Inside a robot's forearm, a long shaft takes the last axis's drive from a gear at the elbow to the wrist. It turns at up to 2,210 rpm inside a tube of 28 mm bore, and carries 20 N m steadily and 40 at peak, both ways.

Datum is the gear's rear face, forward positive. The gear has a 16.99 mm bore from 0 to 20 mm and is pressed on. A bearing of 17 mm bore sits at 21 to 28, and two more at 534 to 539 and 561 to 566. These two slide on from the front and must end up tight. The front end enters a keyed sleeve of 16.99 mm bore, which begins at 918. The wrist's own shaft starts inside it at 949, and the two mustn't touch. The sleeve has to slide off by hand when the wrist is removed.

Keys are 5 mm wide. The inside is clean, with a little grease. One per robot, 4,000 a year.

With bearings of 17 mm bore all along, the shaft can be one plain bar. It is 42CrMo4, sawn to 947 mm, which leaves 2 mm to the wrist's shaft, then keyseated and ground. At 40 N m a plain 17 mm section sees 41 MPa, which leaves plenty for the notches at the keys.

Grinding makes two diameters. From the rear to 566 mm it is 17.012, a light press for the gear and the bearings. From there on it is 16.94, so the two middle bearings pass freely until they reach the ground seat, and the sleeve slides with 0.05 mm of play.

The rear keyseat is 14 mm long, centred 10 mm from the end, under the gear. The front one is 25 mm long, centred 15 mm from the end, because a sliding fit gets no help from a press. The middle bearings leave a longest span of about 510 mm, which whirls near 7,900 rpm, far above running speed.

The model, in CadQuery:

```python
"""J6 shaft."""

import cadquery as cq

FOREARM_LENGTH = 1280
TIGHT = 0.02
PLAY = 0.06
WHEEL_PLANE = 166
J6_ROD = 17
KEY = (5, 3, 2.3)  # width, depth in shaft and hub: DIN 6885
SHORT_KEY, MUFF_KEY = 14, 25
STEADY_X = 700
STEADY_LENGTH = 32
STUB_REAR, SHAFT_GAP = -165, 2

START, END = WHEEL_PLANE, FOREARM_LENGTH + STUB_REAR - SHAFT_GAP
SHAFT_LENGTH = END - START
EASED = STEADY_X + STEADY_LENGTH - START


def seat_size(d):
    """A shaft that takes bearings, m5."""
    return d + (TIGHT if d > 30 else 0.6 * TIGHT)


def key_body(shaft, middle, length):
    """A round-ended key's seat on the +x side of a shaft along z."""
    width, sunk, proud = KEY
    return (
        cq.Workplane("YZ", origin=(shaft / 2 - sunk, 0, 0))
        .center(0, middle)
        .slot2D(length, width, 90)
        .extrude(sunk + proud - 0.3)
    )


shaft = (
    cq.Workplane("XY")
    .circle(seat_size(J6_ROD) / 2)
    .extrude(EASED)
    .faces(">Z")
    .workplane()
    .circle((J6_ROD - PLAY) / 2)
    .extrude(SHAFT_LENGTH - EASED)
    .faces("<Z or >Z")
    .edges()
    .chamfer(0.5)
)

# Each key's middle, from the shaft's rear end, and its length
for middle, length in ((10, SHORT_KEY), (SHAFT_LENGTH - 15, MUFF_KEY)):
    shaft = shaft.cut(key_body(J6_ROD, middle, length))

result = shaft
```
